- Job: carry solar panels between roof feet 1.2 m apart. Draw a 250 mm sample; 200,000 lengths a year.
- Datum: the panel plane (top) and the foot's contact plane (front).
- Clamp bolt: upright, 14.25 mm behind the front.
- Foot bolt: level, square to the front, 34.9 mm below the top.
- Both use one M8 nut, 24 mm wide, 20 mm long, 9 mm thick, tapering to 2 mm at R0.5 edges. It enters anywhere along the length.
- Foot teeth: level, 2.2 mm pitch, 0.5 mm deep; the first groove is centred 0.8 mm below the top.
- Loads: 9.4 kN bolt pull; 900 N per span, down or up, on pitches to 30 degrees.
- Limits: 32 mm wide, 55 mm high, 0.85 kg/m.
- Outdoors, unpainted; it also conducts earth faults.
- No drilling or joining.

Nuts must enter anywhere and nothing may be drilled, so the section itself has to hold them. An extrusion in 6061-T6 does this in one piece, and clear anodising protects it outdoors. The anodic film insulates, so the earth lug and every other part in the earth path need teeth that cut through it to bare metal.

The top channel is 24.5 mm wide, giving the nut 0.5 mm of play. Its lips reach in 2.5 mm and are 3.5 mm thick with a level seat. Half the bolt pull bends them to 4,700 × 1.375 / (20 × 3.5² / 6) = 158 MPa, against 240 MPa proof stress.

The side channel opens 18.2 mm to the front. Flat beads seat its nut, and ledges 24.5 mm apart centre it. Twelve ribs above the mouth and three below share the foot's 2.2 mm grid.

The foot holds one side only, so a closed chamber behind the side channel resists twist. Plain walls are 1.5 mm, and the 28 × 50 mm section weighs 0.77 kg/m. Clamp torque still needs a test, because the wall beside the top lips may yield locally.

The part in build123d (millimetres):

```python
"""Rail, along X. Y runs back from the rib crests, Z up from the base; the panel plane is at Z = 50."""

from math import radians, tan
from build123d import *

LENGTH = 250  # a short cut; roofs take the same section in lengths of 2.2 to 6 m
WIDTH = 28
HEIGHT = 50
WALL = 1.5  # one thickness, sized for the bending under a clamp and at a roof foot
HEEL_R = 3  # where the back wall meets the base
CORNER_R = 0.4  # the extrusion die leaves no corner sharp
RIB_PITCH = 2.2
RIB_HEIGHT = 0.5
RIB_R = 0.8
UPPER_RIBS = 12
LOWER_RIBS = 3
TOP_DEPTH = 20
BLEND_R = 0.8  # at the floor's corners and the mouth's upper edges
LIP_REACH = 2.5  # of each lip from its wall
TOP_LIP = 3.5  # as thick at the tip as at the root, so that the nut's seat is level out to the wall
SIDE_DEPTH = 20
SIDE_SLOPE = 6  # inner corners at 45 degrees
SIDE_LIP = 2.7  # over the ribs; the upper lip, by which the rail hangs, is as stout as the lower
SEAT_Y = 3  # the beads behind both side lips lie in one plane, so that a plain nut sits square
BEAD_HEIGHT = 1.8  # at the seat
BEAD_ROOT = 2.5  # and at the lip
LEDGE = 1.5  # level step behind each bead, which centres the nut on the mouth
RAMP = 3  # lifts the nut onto the ledge as its bolt draws it forward
FRONT_Y = RIB_HEIGHT + WALL
BACK_Y = WIDTH - WALL
NUT_ROOM = BACK_Y - FRONT_Y  # the same in both channels; the nut slides with 0.5 of play
TOP_MOUTH = NUT_ROOM - 2 * LIP_REACH
TOP_MID_Y = (FRONT_Y + BACK_Y) / 2
FLOOR_Z = HEIGHT - TOP_DEPTH
ROOF_Z = FLOOR_Z - WALL
LOWER_LIP_Z = (LOWER_RIBS - 1) * RIB_PITCH + 2 * RIB_R
UPPER_LIP_Z = HEIGHT - (UPPER_RIBS - 1) * RIB_PITCH - 2 * RIB_R
SIDE_MID_Z = (LOWER_LIP_Z + UPPER_LIP_Z) / 2
LOWER_LEDGE_Z = SIDE_MID_Z - NUT_ROOM / 2
UPPER_LEDGE_Z = SIDE_MID_Z + NUT_ROOM / 2


def top_channel():
    """The room under the two top lips, with its mouth."""
    with BuildSketch() as room:
        with Locations((TOP_MID_Y, FLOOR_Z)):
            Rectangle(NUT_ROOM, TOP_DEPTH - TOP_LIP, align=(Align.CENTER, Align.MIN))
            Rectangle(TOP_MOUTH, TOP_DEPTH, align=(Align.CENTER, Align.MIN))
        fillet(room.vertices().group_by(Axis.Y)[0], BLEND_R)
    return room.sketch


def side_channel():
    """The room behind the two beaded side lips and their ledges, with its mouth."""
    with BuildSketch() as room:
        Polygon(
            (0, LOWER_LIP_Z),
            (SEAT_Y, LOWER_LIP_Z),
            (SEAT_Y, LOWER_LIP_Z - BEAD_HEIGHT),
            (SIDE_LIP, LOWER_LIP_Z - BEAD_ROOT),
            (SIDE_LIP, LOWER_LEDGE_Z),
            (SEAT_Y + LEDGE, LOWER_LEDGE_Z),
            (SEAT_Y + LEDGE + RAMP, WALL),
            (SIDE_DEPTH, WALL),
            (SIDE_DEPTH, ROOF_Z),
            (SEAT_Y + LEDGE + RAMP, ROOF_Z),
            (SEAT_Y + LEDGE, UPPER_LEDGE_Z),
            (SIDE_LIP, UPPER_LEDGE_Z),
            (SIDE_LIP, UPPER_LIP_Z + BEAD_ROOT),
            (SEAT_Y, UPPER_LIP_Z + BEAD_HEIGHT),
            (SEAT_Y, UPPER_LIP_Z),
            (0, UPPER_LIP_Z),
            align=None,
        )
        chamfer(room.vertices().group_by(Axis.X)[-1], SIDE_SLOPE)
    return room.sketch


def chamber():
    """The closed hollow that resists twist, one wall behind the side channel."""
    web_y = SIDE_DEPTH + WALL
    slope = SIDE_SLOPE - WALL * tan(radians(45 / 2))
    with BuildSketch() as room:
        Polygon(
            (web_y - slope, WALL),
            (BACK_Y, WALL),
            (BACK_Y, ROOF_Z),
            (web_y - slope, ROOF_Z),
            (web_y, ROOF_Z - slope),
            (web_y, WALL + slope),
            align=None,
        )
        fillet(room.vertices().sort_by_distance((WIDTH, 0))[0], HEEL_R - WALL)
    return room.sketch


def ribbed_band(ribs):
    """Round ribs with blended roots, centred on the band's middle."""
    with BuildSketch() as band:
        with Locations((RIB_HEIGHT + WALL / 2, 0)):
            Rectangle(WALL, (ribs - 1) * RIB_PITCH)
        with Locations((RIB_R, 0)), GridLocations(0, RIB_PITCH, 1, ribs):
            Circle(RIB_R)
        fillet(band.vertices().filter_by(lambda v: abs(v.X - RIB_HEIGHT) < 1e-6), CORNER_R)
    return band.sketch


def rail_section():
    """The opening of the extrusion die."""
    with BuildSketch() as section:
        with Locations((RIB_R, 0)):
            Rectangle(WIDTH - RIB_R, HEIGHT, align=Align.MIN)
        fillet(section.vertices().sort_by_distance((WIDTH, 0))[0], HEEL_R)
        add([top_channel(), side_channel(), chamber()], mode=Mode.SUBTRACT)
        fillet(section.vertices().sort_by_distance((TOP_MID_Y, HEIGHT))[:2], BLEND_R)
        # Round every sharp corner; those on the front are rounded by the ribs
        blended = section.edges().filter_by(GeomType.CIRCLE).vertices()
        front = section.vertices().group_by(Axis.X)[0]
        fillet(section.vertices() - blended - front, CORNER_R)
        with Locations((0, LOWER_LIP_Z / 2)):
            add(ribbed_band(LOWER_RIBS))
        with Locations((0, (UPPER_LIP_Z + HEIGHT) / 2)):
            add(ribbed_band(UPPER_RIBS))
    return section.sketch


with BuildPart() as rail:
    with BuildSketch(Plane.YZ):
        add(rail_section())
    extrude(amount=LENGTH / 2, both=True)

result = rail.part
```
